The front axle of a walk-behind glass lifter stands still while the chassis slides on it, 75 mm to each side, in two greased 45 mm bronze bushes with wipers. From the axle's middle, each end carries two ball bearings of 45 mm bore, at 345 to 361 and 484 to 500 mm. A collar, fixed by a 12 mm dowel across the axle at 327 mm, backs the inner bearing. An end cap with one M12 screw must clamp the bearing rings against it. Each end has two wheels, 368 and 464 mm out. The worst bending comes when the outer one alone carries 11.2 kN, with the bush's contact 373 mm inboard of it. Grit and rain reach the axle; 150 a year are needed.

Bending decides the material. 11.2 kN x 0.373 m is 4.18 kN m, and over a 45 mm bar's 8,950 mm3 that is about 470 MPa. Plain structural steel would yield, so I use tempered 42CrMo4, good for about 650 MPa at this size. The bar is sawn, drilled and tapped, then ground and hard-chromed to 44.96 mm so that the bearings and bushes slide on. The chrome gives the bushes a surface that resists rust and grit. The length is 999 mm, which stops 0.5 mm short of the outer bearing at each end, so the cap clamps the rings and not the axle. Each end is tapped M12, 26 mm deep. The dowel holes run level, through the axis where upright bending stresses the bar least. Sharp ends and sharp mouths of the dowel holes would cut the wipers' lips as the axle is pushed through the bushes. So each end has a lead-in 2 mm long at 30 degrees to the axis. It starts at 42.7 mm, inside the lips' 44.6 mm, and leaves the outer bearing 13.5 mm of full bar. Each mouth has a 90-degree countersink 15 mm across, which on the round bar breaks the edge by 0.5 mm at the hole's sides and 1.5 mm along the axle. Both are cut before the bar is ground.

The model, in FreeCAD:

```python
"""Axle."""

import FreeCAD as App
import Part
from FreeCAD import Vector

SLIP = 0.04  # off the axle, on which bushes and inner rings slide
PITCH = {5: 0.8, 6: 1, 8: 1.25, 10: 1.5, 12: 1.75, 16: 2, 20: 2.5, 24: 2}
AXLE_D = 45
HUB_X = 345
HUB_L = 155
AXLE_L = 2 * (HUB_X + HUB_L) - 1
AXLE_PIN_X = 327
AXLE_PIN_D = 12
AXLE_PIN_MOUTH = 15  # countersunk, so that the mouths don't cut the wipers
AXLE_LEAD = (2, 1.15)  # length and depth of the lead-in that opens the wipers' lips, 30 degrees to the axis

X = Vector(1, 0, 0)
Z = Vector(0, 0, 1)
HANDS = (1, -1)


def drill(shape, d, depth, point, way):
    """Cuts a round hole from a point along a way."""
    return shape.cut(Part.makeCylinder(d / 2, depth, point, way))


def blind_hole(shape, d, depth, point, way):
    """A hole that ends in the drill's point."""
    shape = drill(shape, d, depth, point, way)
    return shape.cut(Part.makeCone(d / 2, 0, 0.3 * d, point + way * depth, way))


def tap_hole(shape, d, depth, point, way):
    """A blind thread, with the tap drill's hole below it."""
    shape = drill(shape, d, depth, point, way)
    return blind_hole(shape, d - PITCH[d], depth + 3 * PITCH[d], point, way)


def countersink(shape, d, head, point, way):
    return shape.cut(Part.makeCone(head / 2, d / 2, (head - d) / 2, point, way))


r, (lead, drop) = (AXLE_D - SLIP) / 2, AXLE_LEAD
part = Part.makeCylinder(r, AXLE_L - 2 * lead, Vector(0, 0, lead - AXLE_L / 2))
for hand in HANDS:
    part = part.fuse(Part.makeCone(r, r - drop, lead, Vector(0, 0, hand * (AXLE_L / 2 - lead)), Z * hand))
    part = tap_hole(part, 12, 26, Vector(0, 0, hand * AXLE_L / 2), Z * -hand)
    # level, where bending stresses it least
    part = drill(part, AXLE_PIN_D, AXLE_D, Vector(AXLE_D / 2, 0, hand * AXLE_PIN_X), X * -1)
    for face in HANDS:
        part = countersink(
            part, AXLE_PIN_D, AXLE_PIN_MOUTH, Vector(face * AXLE_D / 2, 0, hand * AXLE_PIN_X), X * -face
        )

result = part.removeSplitter()
Part.show(result)
```
